This is the face of a 200 mm wide laboratory chiller, wiped clean and splashed with coolant; it frames a 172 × 84 mm window centred 394.5 above the bench, with a 174 × 100 mm mask bonded behind, and shows an upright 14 mm level tube in the left front corner from 332 to 452. A bulkhead 33 behind the front face holds it at M3 points ±82 from the centre line, 22 and 308.5 high; side panels start 33.5 back, the base's floor reaches 11.5 high, and the lid, underside at 463, passes 0.25 outside its flanks with 1 mm inside bends and is fixed there with M3, 19.5 back and 456.5 high. Below 314 a magnetic grille, 14.5 deep, covers the front, and a fingertip must get behind its lower left edge; 600 a year.

Window, level tube and grille share one face, so I fold the fascia and a leg down each side from one sheet: 1 mm DC01, laser-cut and powder-coated for wiping.

Each leg is 18 mm deep with a 12 mm inner flange. As a plain strip its I would be 1.5 mm⁴; with the flange it is about 350. Four ears on these flanges have 3.6 mm holes for the bulkhead's M3 points.

The front corners have a radius of 8 mm outside and 7 inside, which the 14 mm tube fits. A 120 mm slot there runs 55° round the bend, so the level shows from the left and the front left; from straight ahead only the tube's outer 2 mm shows, which is wall. Cut right out before folding, the slot would leave the last 4.6 mm of the front flat and off the tube, so small tabs hold its waste in until the corner is folded.

At the foot of the left leg, a notch 11.5 deep and 26 mm high lets a fingertip behind the grille. The flanks stop 1 mm below the fascia's top edge, or they would hit the lid's bends. The lid's screws get clinch nuts in 4.2 mm holes, since 1 mm of sheet holds only two M3 turns.

The model, in CadQuery:

```python
"""Front panel."""

import math
import cadquery as cq

WIDTH = 200
HEIGHT = 455
SKIN, PLATE = 1, 1.5  # outer panels, chassis
FOOT_H = 10
HALF, BOTTOM = WIDTH / 2, FOOT_H - SKIN
TOP = BOTTOM + HEIGHT
FRONT_R = 8
FRONT_SEAM = 33
FASCIA_Z, WRAP = 314.5, 15  # the grille ends under the fascia and wraps this far back
SIGHT_SLOT = (332, 452)
FINGER_NOTCH = (11.5, 26)
WINDOW, WINDOW_R, WINDOW_Z = (172, 84), 3, 394.5
DECK = FOOT_H + PLATE
CLINCH_D = 4.2
CLEAR = {3: 3.6, 4: 4.8}  # ISO 273 coarse, for holes across bends
SIDES = (-1, 1)

POST_FIX = [(s * 82, z) for s in SIDES for z in (22, 308.5)]
LID_FIX = (19.5, TOP - 7.5)


def box(x, y, z):
    return (
        cq.Workplane("XY")
        .box(x[1] - x[0], y[1] - y[0], z[1] - z[0], centered=False)
        .translate((x[0], y[0], z[0]))
    )


# folded sheet, open at the back between the inner flanges
part = (
    cq.Workplane("XY", origin=(0, FRONT_SEAM / 2, BOTTOM))
    .rect(WIDTH, FRONT_SEAM)
    .extrude(HEIGHT - SKIN)
    .edges("|Z and <Y").fillet(FRONT_R)
    .edges("|Z and >Y").fillet(2 * SKIN)
    .faces("|Z").shell(-SKIN)
    .cut(box((-76, 76), (FRONT_SEAM - 2 * SKIN, FRONT_SEAM), (0, TOP)))
)

part = part.cut(box((-HALF, HALF), (0, WRAP), (0, FASCIA_Z)))  # the grille's place
part = part.cut(box((-HALF, HALF), (FRONT_R + 2, FRONT_SEAM), (TOP - 2 * SKIN, TOP)))  # room for the lid's bends
part = part.cut(box((3 - HALF, HALF - 3), (WRAP, FRONT_SEAM), (0, DECK + 4.5)))  # room for the base
for z in ((30, 300), (317, TOP)):  # leaves four ears on the inner flanges
    part = part.cut(box((-88, 88), (WRAP, FRONT_SEAM), z))
part = part.cut(
    box((-HALF, SKIN - HALF), (WRAP, WRAP + FINGER_NOTCH[0]), (BOTTOM, BOTTOM + FINGER_NOTCH[1]))
)  # a fingertip gets behind the grille's edge

window = (
    cq.Workplane("XZ", origin=(0, 0, WINDOW_Z))
    .rect(*WINDOW)
    .extrude(-SKIN)
    .edges("|Y").fillet(WINDOW_R)
)
part = part.cut(window)

# level slot in the left corner
sight_slot = (
    cq.Workplane("XY", origin=(FRONT_R - HALF, FRONT_R, SIGHT_SLOT[0]))
    .polyline([(0, 4), (-12, 4), (-12, -12 * math.tan(math.radians(55))), (0, 0)])
    .close()
    .extrude(SIGHT_SLOT[1] - SIGHT_SLOT[0])
)
part = part.cut(sight_slot)

post_holes = (
    cq.Workplane("XZ", origin=(0, FRONT_SEAM, 0))
    .pushPoints(POST_FIX)
    .circle(CLEAR[3] / 2)
    .extrude(4, both=True)
)
lid_holes = cq.Workplane("YZ").center(*LID_FIX).circle(CLINCH_D / 2).extrude(HALF + 4, both=True)
part = part.cut(post_holes).cut(lid_holes)

result = part
```
